Where four leads leave a motor's rear cover, they need a soft bush that seals against dust and takes a tug on the leads before the solder joints do.

It sits in a notch in the cover's side wall. Measured from the motor's axis, the wall's outside is at 28.2 mm and its inside at about 26 mm. The notch is 11 mm wide at the outside and widens inward by 25 degrees a side. It runs from the stator's flat face, which closes it, to a floor 8.5 mm behind that face; its sides lean in by 3 degrees toward the floor. The cover's rear face is at 10 mm.

The leads are 1.3 mm across, 2.5 mm apart in a row centred on the notch, 7.45 mm behind the stator's face. They are threaded before the cover closes. Air is -20 to 50 °C, and the motor's metal gets hotter. Yearly need: 30,000.

A tug should tighten the bush, so its body is a wedge that fills the notch and is wider inside than outside. Pulled outward, it jams. A lip outside, 14 mm wide and 1.5 mm thick, stops it from being pushed in and covers the notch's edges.

It is moulded in EPDM, which stays soft at -20 °C and stands the warmth of the motor.

The seal comes from closing the cover. The wedge is 9.7 mm high for a notch of 8.5 mm, 0.6 mm over at each end, and is squeezed by 12%. Its sides carry the notch's 3 degree draft, so they meet the walls evenly.

Four 1.1 mm holes grip the 1.3 mm leads. Between them lies 1.4 mm of rubber, and about 1.1 mm between the holes and the notch's floor side. The lip ends at 9.5 mm, short of the cover's rear face, with its outer edges rounded by 0.5 mm.

The model, in build123d:

```python
"""Grommet, as moulded: a wedge that is higher than its notch, and a lip outside it.

x = 0 is the motor's axis, z = 0 is the stator's face, and +z points to the cover's rear face.
"""

import math
from build123d import *

SIDE = 56.4
EDGE_BREAK = 0.5
BELL_L = 10
INNER_DRAFT = 3
REAR_FLOOR = 8.5
RIM_H = 6  # from the stator's face to the near side of the circuit board that the leads are soldered to
BOARD_T = 0.8
LEAD_D = 1.3  # 22 AWG in thin-walled cross-linked polyethylene for 150 C
LEAD_HOLE_D = 1.1  # the grommet grips each lead
LEAD_PITCH = 2.5  # JST XH
LEAD_LEVEL = RIM_H + BOARD_T + LEAD_D / 2
LEAD_OFFSETS = [LEAD_PITCH * k for k in (1.5, 0.5, -0.5, -1.5)]
NOTCH_W = 11  # at the outside; it widens inward, so that a pull wedges the grommet
NOTCH_FLARE = 25
GROMMET_IN = 25.8
GROMMET_SQUEEZE = 0.6  # at each end, between the stator and the notch's floor
GROMMET_LIP_W = 14
GROMMET_LIP_T = 1.5
ON_FLOOR = (Align.CENTER, Align.CENTER, Align.MIN)


def lean(height, draft):
    return height * math.tan(math.radians(draft))


def drafted(profile, root, tip, angle):
    """A profile extruded from z = root to z = tip, whose walls lean in by the angle on the way."""
    with BuildPart() as p:
        with BuildSketch(Plane.XY.offset(root)):
            add(profile)
        extrude(amount=tip - root, dir=(0, 0, 1))
        walls = [f for f in p.faces() if abs(f.normal_at().Z) < 0.5]
        draft(walls, Plane((0, 0, root), z_dir=(0, 0, tip - root)), angle)
    return p.part


def notch_outline(inner, outer):
    """The wedge of the wire notch, between two distances from the axis."""
    half = [NOTCH_W / 2 + lean(SIDE / 2 - x, NOTCH_FLARE) for x in (inner, outer)]
    with BuildSketch() as s:
        Polygon((inner, -half[0]), (outer, -half[1]), (outer, half[1]), (inner, half[0]), align=None)
    return s.sketch


wedge = notch_outline(GROMMET_IN - 1, SIDE / 2 + 1)
with BuildPart() as p:
    add(drafted(wedge, -GROMMET_SQUEEZE, REAR_FLOOR + GROMMET_SQUEEZE, INNER_DRAFT))
    split(bisect_by=Plane.YZ.offset(GROMMET_IN))
    with Locations((SIDE / 2 + GROMMET_LIP_T / 2, 0, -GROMMET_SQUEEZE)):
        Box(GROMMET_LIP_T, GROMMET_LIP_W, GROMMET_SQUEEZE + BELL_L - EDGE_BREAK, align=ON_FLOOR)
    fillet(p.faces().sort_by(Axis.X)[-1].edges(), EDGE_BREAK)
    with Locations(Plane.YZ.offset(SIDE / 2)):
        with Locations([(y, LEAD_LEVEL) for y in LEAD_OFFSETS]):
            Hole(LEAD_HOLE_D / 2)

result = p.part
```
